Each doorway of the air shower has a welded frame, and we need the upright that carries the hinges. One design should serve both doors, which are hinged on opposite hands.

Heights are from the door's middle, depths from the frame's outer face.
- Head and sill are 35 mm wide and 40 mm deep. They meet the upright at 45 degrees, and the frame is 2000 mm high.
- The case wall stands 2 mm beside it, and a slotted shim fills this gap at each screw. The wall has M6 nuts at ±300 and ±900 mm, 20 mm deep. They may be 2 mm out of place. The screws' washers are 18 mm across.
- Two hinges lie on the side toward the leaf, centred at ±785 mm. Each has four M4 screws at ±18 and ±54 mm from its middle, 15 mm deep.

The leaf weighs about 27 kg by estimate, with its centre 360 mm from the hinge pins. Surfaces are wiped daily with 70% isopropanol. Two per booth, 1000 a year.

Rectangular tube in stainless 304, 35 x 40 mm with a 1.2 mm wall, matches head and sill, so the corners close as plain mitres. It is sawn at 45 degrees at both ends and drilled in a jig.

**Fixing to the case.** The wall beside the case has four 10 mm holes, which let an M6 screw stand 2 mm off. Opposite each is a 20 mm hole, through which screw, 18 mm washer and key pass. The screw thus clamps one wall only and can't crush the tube.

**Hinges.** The leaf pulls at the upper hinge with 265 x 0.36 / 1.57 = 61 N. A 1.2 mm wall would hold less than two turns of an M4 thread, so the eight holes are 5.5 mm clearance holes. The screws go on into tapped plates, slid in by the open ends and plug-welded through the tube's wall before the frame is welded. The holes for these welds are filled and ground flush, and aren't drawn.

**Both hands.** All holes are symmetrical about the middle. Turned end for end, the same piece fits the other door.

CAD program (CadQuery, mm):

```python
"""Hinge jamb."""

import cadquery as cq

FRAME_H, FRAME_W, FRAME_D = 2000, 35, 40
TUBE_WALL, TUBE_R = 1.2, 2
JAMB_SCREWS, JAMB_HOLE, PLUG_HOLE = (-900, -300, 300, 900), 10, 20  # from the door's middle; an M6 may stand 2 off
LEAF_D = 30
HINGE_Y = 785
HINGE_SCREWS, HINGE_HOLE = (-54, -18, 18, 54), 5.5


def tube(width, depth, length, wall=TUBE_WALL, r=TUBE_R):
    """Box section along x with one corner on the origin."""
    middle = cq.Workplane(origin=(0, width / 2, -depth / 2))
    outside = middle.box(length, width, depth).edges("|X").fillet(r)
    inside = middle.box(length, width - 2 * wall, depth - 2 * wall).edges("|X").fillet(r - wall)
    return outside.cut(inside)


def mitred(width, depth, length):
    """Frame member along x with its long edge on y = 0 and its ends cut at 45 degrees."""
    long, short = length / 2 + 1, length / 2 - width - 1
    outline = (
        cq.Workplane(origin=(0, 0, -depth - 1))
        .polyline([(-long, -1), (long, -1), (short, width + 1), (-short, width + 1)])
        .close()
        .extrude(depth + 2)
    )
    return tube(width, depth, length + 2).intersect(outline)


def make_lock_jamb():
    screws = [(x, -FRAME_D / 2) for x in JAMB_SCREWS]
    screw_holes = cq.Workplane("XZ").pushPoints(screws).circle(JAMB_HOLE / 2).extrude(-TUBE_WALL)
    plug_holes = (
        cq.Workplane("XZ", origin=(0, FRAME_W, 0))
        .pushPoints(screws)
        .circle(PLUG_HOLE / 2)
        .extrude(TUBE_WALL)
    )
    return mitred(FRAME_W, FRAME_D, FRAME_H).cut(screw_holes).cut(plug_holes)


def hinge_holes():
    points = [(end * HINGE_Y + x, -LEAF_D / 2) for end in (-1, 1) for x in HINGE_SCREWS]
    return (
        cq.Workplane("XZ", origin=(0, FRAME_W, 0))
        .pushPoints(points)
        .circle(HINGE_HOLE / 2)
        .extrude(TUBE_WALL)
    )


result = make_lock_jamb().cut(hinge_holes())
```
